This gear drives the crankshaft of a walking toy through a slipping clutch, so that the gears survive when a child holds the legs. It sits loose on a 4 mm step of the shaft. A 10-tooth pinion of module 0.5, shifted by +0.3, drives it from 12 mm away and must be slowed 3.8 times. From the gear's back face as datum, a coil spring 5.8 mm across, of 0.7 mm wire, presses on that face with 12 N, and with 4.5 N more for each millimetre that the gear moves back. A dog fixed to the shaft has its face 2.5 mm in front. The dog carries six radial ridges, 0.7 mm high with 45° flanks, from 3.1 to 5.2 mm radius. The clutch must slip at about 0.09 N m, and a neighbouring wheel turns 0.9 mm behind the datum. Yearly need: 100,000.

The ratio gives 38 teeth, and a profile shift of −0.3 matches the pinion and keeps the 12 mm centre distance. Acetal suits both the teeth and the clutch face, which has to slide without grabbing. The gear is moulded 2.5 mm thick, to fill the space between spring and dog.

Six grooves in the front face take the dog's ridges with 0.03 mm of room. Ridges and grooves are as wide inside as outside, so once the gear turns they touch only at the ridges' outer ends, at 5.2 mm radius. There, 12 N on 45° flanks with a friction angle of 15° gives 12 × 5.2 × tan 60° = 108 N mm as slip begins. To slip, the gear must move back by the ridges' 0.7 mm, which leaves 0.2 mm to the wheel behind. On the way the spring's force grows to 12 + 0.7 × 4.5 = 15.2 N, so the clutch lets go only at 15.2 × 5.2 × tan 60° = 137 N mm, half over the 0.09 N m asked. The spring must therefore be 1.1 mm shorter when free: it then presses with 7.1 N at rest and 10.2 N on the ridges' tops, and the clutch lets go at 10.2 × 5.2 × tan 60° = 92 N mm. The gear stays as it is. A bore of 4.2 mm lets it slide on the step.

It is filled through three pin gates on a 4.5 mm radius in the back. Their dimples begin at 3.2 mm, outside the spring's 2.9 mm, so the spring stands on a plain ring.

The model, in build123d:

```python
"""Output gear."""

import math
from build123d import *

FAR = 60  # far more than the gear's diameter, so that its teeth keep their full height
PLAY = 0.1
ARC = True
MODULE = 0.5
OUTPUT_TEETH = 38
SHIFT = 0.3
BACKLASH = 0.08
OUTPUT_W = 2.5
GATE_RING, GATE_D, DIMPLE_D, DIMPLE_DEPTH = 4.5, 0.8, 2.6, 0.3  # each wheel is filled through three pin gates, sunk in its back
SHAFT_STEP_D = 4
DOG_D = 11
DOG_HUB_D = 5.6
DOG_TEETH = 6
DOG_TOOTH_H = 0.7


def slope(degrees):
    return math.tan(math.radians(degrees))


def polar(r, degrees, origin=(0, 0)):
    return origin[0] + r * math.cos(math.radians(degrees)), origin[1] + r * math.sin(math.radians(degrees))


def grown(outline, by):
    """The outline with each side moved outward."""
    points = [Vector(*p[:2]) for p in outline]
    sense = math.copysign(1, sum(a.cross(b).Z for a, b in zip(points, points[1:] + points[:1])))
    out = []
    for k, p in enumerate(points):
        a, b = (p - points[k - 1]).normalized(), (points[(k + 1) % len(points)] - p).normalized()
        moved = p + Vector(a.Y + b.Y, -a.X - b.X) * (sense * by / (1 + a.dot(b)))
        out.append((moved.X, moved.Y, *outline[k][2:]))
    return out


def contour(outline, plane=Plane.XY):
    """A closed wire of lines and arcs."""
    points, edges = [plane.from_local_coords(p[:2]) for p in outline], []
    for k, corner in enumerate(outline):
        after = (k + 1) % len(outline)
        if len(corner) > 2:
            edges.append(Edge.make_three_point_arc(points[k - 1], points[k], points[after]))
        elif len(outline[after]) == 2:
            edges.append(Edge.make_line(points[k], points[after]))
    return Wire(edges)


def slab(outline, start, end, draft=0, plane=None):
    """A prism that leans in by draft from start to end: along Y on an outline in XZ, or along the normal of the plane given."""
    first, last = (plane.offset(v) if plane else Plane.XZ.offset(-v) for v in (start, end))
    if not draft:
        return Solid.extrude(Face(contour(outline, first)), last.origin - first.origin)
    return Solid.make_loft([contour(outline, first), contour(grown(outline, -abs(end - start) * slope(draft)), last)], ruled=True)


def post(at, start, end, d, draft=0, plane=None):
    """A round bar that leans in by draft, laid as slab lays its prism."""
    first, last = ((plane.offset(v) if plane else Plane.XZ.offset(-v)).from_local_coords(at) for v in (start, end))
    base, long = Plane(first, z_dir=last - first), abs(end - start)
    return Solid.make_cone(d / 2, d / 2 - long * slope(draft), long, base) if draft else Solid.make_cylinder(d / 2, long, base)


def teeth(count, shift, topped=FAR):
    """A wheel of involute teeth, 20 degrees, with a tooth on +x."""
    pitch, pressure = MODULE * count / 2, math.radians(20)
    base, tip, root = pitch * math.cos(pressure), min(pitch + MODULE * (1 + shift), topped / 2), pitch - MODULE * (1.25 - shift)
    thick = MODULE * (math.pi / 2 + 2 * shift * math.tan(pressure)) - BACKLASH

    def half_angle(r):
        angle = math.acos(min(base / r, 1))
        return math.degrees(thick / 2 / pitch + math.tan(pressure) - pressure - math.tan(angle) + angle)

    low = max(base, root)
    flank = [(root,)] * (root < base) + [(low,), ((low + tip) / 2, ARC), (tip,)]
    return Face(contour([(*polar(r, 360 * k / count + way * half_angle(r)), *mark)
                         for k in range(count) for way in (-1, 1) for r, *mark in flank[::-way]]))


def gate_places(radius=GATE_RING):
    return [polar(radius, angle) for angle in (0, 120, 240)]


def gate_dimples():
    return [post(at, 0, DIMPLE_DEPTH, DIMPLE_D, 45, Plane.XY).cut(post(at, 0, DIMPLE_DEPTH, GATE_D, -10, Plane.XY)) for at in gate_places()]


def clutch_ridges(play=0):
    """Radial ridges with flanks of 45 degrees, hanging from z = 0."""
    high = DOG_TOOTH_H + play
    ridge = slab(((-high - 0.2, 0), (high + 0.2, 0), (0.2, -high), (-0.2, -high)), DOG_HUB_D / 2 + 0.3 - play, DOG_D / 2 - 0.3 + play, plane=Plane.YZ)
    return [Rot(0, 0, 360 * k / DOG_TEETH) * ridge for k in range(DOG_TEETH)]


with BuildPart() as gear:
    with BuildSketch():
        add(teeth(OUTPUT_TEETH, -SHIFT))
        Circle(SHAFT_STEP_D / 2 + PLAY, mode=Mode.SUBTRACT)
    extrude(amount=OUTPUT_W)
    add(gate_dimples(), mode=Mode.SUBTRACT)
    with Locations((0, 0, OUTPUT_W)):
        add(clutch_ridges(0.03), mode=Mode.SUBTRACT)

result = gear.part
```
